A 5 mm acrylic pane is held to the inside of a steel door, and something must spread the nuts' load along its two upright edges.

Each edge has three M4 studs on the door, 260 mm apart, passing through 5.5 mm holes in the pane. The studs stand 13.5 mm clear of the door's inner face, and M4 nuts 3.2 mm high go on last. Take the stud line as datum. The door's window opening begins 12.5 mm to one side of it, and the pane ends 12.5 mm to the other. The opening is 562 mm high, centred on the middle stud, and the pane runs on 25 mm beyond it at top and bottom. Nothing should show through the opening.

A hand may push the pane inward with 60 N, shared between both edges. Indoor air. Two per door, so 120 a year.

A nut alone would press acrylic round a hole and start cracks. A steel strip under all three nuts spreads that load and holds the edge between them.

It is 20 mm wide, which stops 2.5 mm short of the opening and 2.5 mm inside the pane's edge, so it stays hidden. Its length of 562 mm matches the opening's height. Three 4.5 mm holes fit the studs.

With 1.5 mm sheet the stack is 5 + 1.5 + 3.2 = 9.7 mm, so the 13.5 mm studs fill their nuts. The push puts 30 N on each strip, or 0.053 N/mm. Over the middle stud that makes 0.053 × 260² / 8 = 450 Nmm. At the hole the section has 5.8 mm³, which gives 78 MPa against about 140 MPa yield for DC01.

The strip is laser-cut flat and zinc plated.

The part in FreeCAD (millimetres):

```python
"""Window strip."""

import FreeCAD as App
import Part
from FreeCAD import Vector


def row(count, pitch, about=0):
    return [about + (k - (count - 1) / 2) * pitch for k in range(count)]


CLEAR = {3: 3.4, 4: 4.5, 5: 5.5, 6: 6.6, 8: 9, 10: 11}  # ISO 273 medium
SKIN = 1.5
WINDOW_HIGH = 562


def make_window_strip():
    wide, high = 20, WINDOW_HIGH
    piece = Part.makeBox(wide, high, SKIN, Vector(-wide / 2, -high / 2, -SKIN))
    corners = [e for e in piece.Edges if abs(e.BoundBox.ZLength - SKIN) < 0.01]
    piece = piece.makeFillet(3, corners)
    holes = [Part.makeCylinder(CLEAR[4] / 2, SKIN + 2, Vector(0, y, -SKIN - 1)) for y in row(3, 260)]
    return piece.cut(holes)


result = make_window_strip()
Part.show(result)
```
